The sprockets of a bicycle's rear wheel slide onto this body, which drives the hub forward and lets it overrun. Positions run outward from the wheel's midplane.

- Eight sprockets start at 28.1, on the standard nine-spline pattern: 34.6 mm over the splines, 32.4 mm at the roots, 35 mm long. Some are only 1.8 mm thick. A 30.6 mm x 24 tpi lockring screws 5.5 mm into the outer end.
- Two 28 x 8 mm bearings sit at 26.5 and 46 on a 12 mm axle. Sleeves 14 mm across space them along it, from 15 to 26.5 and from 34.5 to 46.
- Three pawls, 3 mm thick and 7.6 mm wide, with a 4 mm round heel and 9.4 mm reach, push on a ratchet ring at 15.5 to 23.5. Its clear bore is 30.9 mm. A 2.3 mm coil spring lifts each one.
- A seal lip runs on a 40 mm diameter near 26.

Torque reaches 181 N·m, or 5.4 kN per pawl. 20,000 a year.

One thin sprocket can put the full torque on the splines: 181,000/16.75 = 10.8 kN over 9 x 1.1 x 1.8 mm, about 600 MPa. Aluminium would dent, so the body is steel with hardened splines and pawl seats.

Splines and pawl pockets all run along the axis, which suits pressing and sintering. Bore, thread and spring holes are machined afterwards. Hardening stops short of the lockring thread, where the wall is less than 1 mm.

The pawl carrier is 30 mm across, just over 0.4 mm clear of the ratchet all round. Its pockets are open at the inner end, so the pawls slide in sideways. Round seats take the heels' thrust.

A 40 mm flange from 24 to 28.1 does two jobs: the seal runs on its rim and the largest sprocket stops against its face. A single 28 mm bore holds both bearings, so they are in line. The last 1.7 mm of the splines is turned away.

The model, in CadQuery:

```python
"""Freehub body."""

from math import cos, radians, sin
import cadquery as cq

REAR_W = 67.5
BEARING_TIGHT = 0.012
NUT_L = 13.5
BEARING_D, BEARING_W = 28, 8
DRIVE_BEARING = 7
SLEEVE_L = 11.5
RATCHET_W = 15.5
SEAL_BORE = 40
CARRIER_R = 15
PAWL_COUNT = 3
PAWL_AT = 11.3
PAWL_LEAN = 9.5
PAWL_HEEL = 2
PAWL_T = 3
PAWL_W = 7.6
PAWL_SPRING_L = 4.8
PAWL_SPRING_AT = -7.2
SPLINE_D, SPLINE_ROOT, SPLINES, SPLINE_L, FREEHUB_L, FREEHUB_FLANGE = 34.6, 32.4, 9, 33.3, 35, 24  # HG body for 8 speeds
LOCK_THREAD = 30.6
SPROCKETS, SPROCKET_W, SPROCKET_STEP, SPROCKET_T = (11, 13, 15, 18, 21, 24, 28, 32), 62.6, 4.8, 1.8


def polar(r, angle):
    return r * cos(radians(angle)), r * sin(radians(angle))


def turned(profile):
    """Revolves corners (radius, z) about z."""
    return cq.Workplane("XZ").polyline(profile).close().revolve(360, (0, 0, 0), (0, 1, 0))


SEAT_R = (BEARING_D - BEARING_TIGHT) / 2
REAR_END = REAR_W - NUT_L
PAWL_POCKET = [(-1.6, -0.8), (-4.4, -10), (-4.4, -16), (7, -16), (7, -3), (1.7, -0.8)]
PAWLS = [
    cq.Location((0, 0, 0), (0, 0, 1), 360 * k / PAWL_COUNT)
    * cq.Location((PAWL_AT, 0, RATCHET_W + 0.3), (0, 0, 1), PAWL_LEAN)
    for k in range(PAWL_COUNT)
]
CASSETTE_START = SPROCKET_W - (len(SPROCKETS) - 1) * SPROCKET_STEP - SPROCKET_T / 2
FREEHUB_END, FREEHUB_BEARING = CASSETTE_START + FREEHUB_L, DRIVE_BEARING + BEARING_W + SLEEVE_L
FREEHUB_BORE = 15
FREEHUB_INSIDE = [
    (LOCK_THREAD / 2, FREEHUB_END),
    (LOCK_THREAD / 2, REAR_END),
    (SEAT_R, REAR_END),
    (SEAT_R, FREEHUB_BEARING),
    (10, FREEHUB_BEARING),
    (10, FREEHUB_BEARING - 0.5),
]
FREEHUB_NOSE = [(SPLINE_ROOT / 2 - 0.1, FREEHUB_END), (SPLINE_ROOT / 2 - 0.1, CASSETTE_START + SPLINE_L)]  # the smallest sprocket's blind splines pass over it


def splines():
    """The nine HG splines; the first is narrow, and leaves the wide groove for a sprocket's key."""
    half, gap = 10, 1.2
    tip, root = SPLINE_D / 2, SPLINE_ROOT / 2
    points = []
    for k in range(SPLINES):
        less = 0 if k else 7
        corners = [
            (root, less - half - gap),
            (tip, less - half),
            (tip, less / 2),
            (tip, half),
            (root, half + gap),
            (root, 180 / SPLINES),
        ]
        points += [polar(r, a + 360 * k / SPLINES) for r, a in corners]
    return points


def freehub_blank():
    blank = (
        cq.Workplane("XY", origin=(0, 0, RATCHET_W + 0.3))
        .circle(CARRIER_R)
        .extrude(FREEHUB_FLANGE - RATCHET_W - 0.3)
    )
    heel = cq.Workplane("XY").circle(PAWL_HEEL + 0.05).extrude(FREEHUB_FLANGE)
    pocket = (
        cq.Workplane("XY")
        .polyline(PAWL_POCKET)
        .close()
        .extrude(FREEHUB_FLANGE)
        .edges(cq.selectors.NearestToPointSelector((-4.4, -10, FREEHUB_FLANGE / 2)))
        .fillet(1)
    )
    for place in PAWLS:
        blank = blank.cut(heel.val().moved(place)).cut(pocket.val().moved(place))

    flange = (
        cq.Workplane("XY", origin=(0, 0, FREEHUB_FLANGE))
        .circle(SEAL_BORE / 2)
        .extrude(CASSETTE_START - FREEHUB_FLANGE)
    )
    splined = (
        cq.Workplane("XY", origin=(0, 0, CASSETTE_START))
        .polyline(splines())
        .close()
        .extrude(FREEHUB_L)
    )
    return blank.union(flange).union(splined)


inside = turned([(0, FREEHUB_END), *FREEHUB_INSIDE, (FREEHUB_BORE / 2, FREEHUB_INSIDE[-1][1]), (FREEHUB_BORE / 2, 0), (0, 0)])
nose = turned([*FREEHUB_NOSE, *((SPLINE_D, z) for _, z in FREEHUB_NOSE[::-1])])
spring_hole = (
    cq.Workplane("YZ", origin=(3, PAWL_SPRING_AT, PAWL_W / 2))
    .circle(2.5 / 2)
    .extrude(-(3 + PAWL_T / 2 + PAWL_SPRING_L))
)

piece = freehub_blank().cut(inside).cut(nose)
for place in PAWLS:
    piece = piece.cut(spring_hole.val().moved(place))

result = piece
```
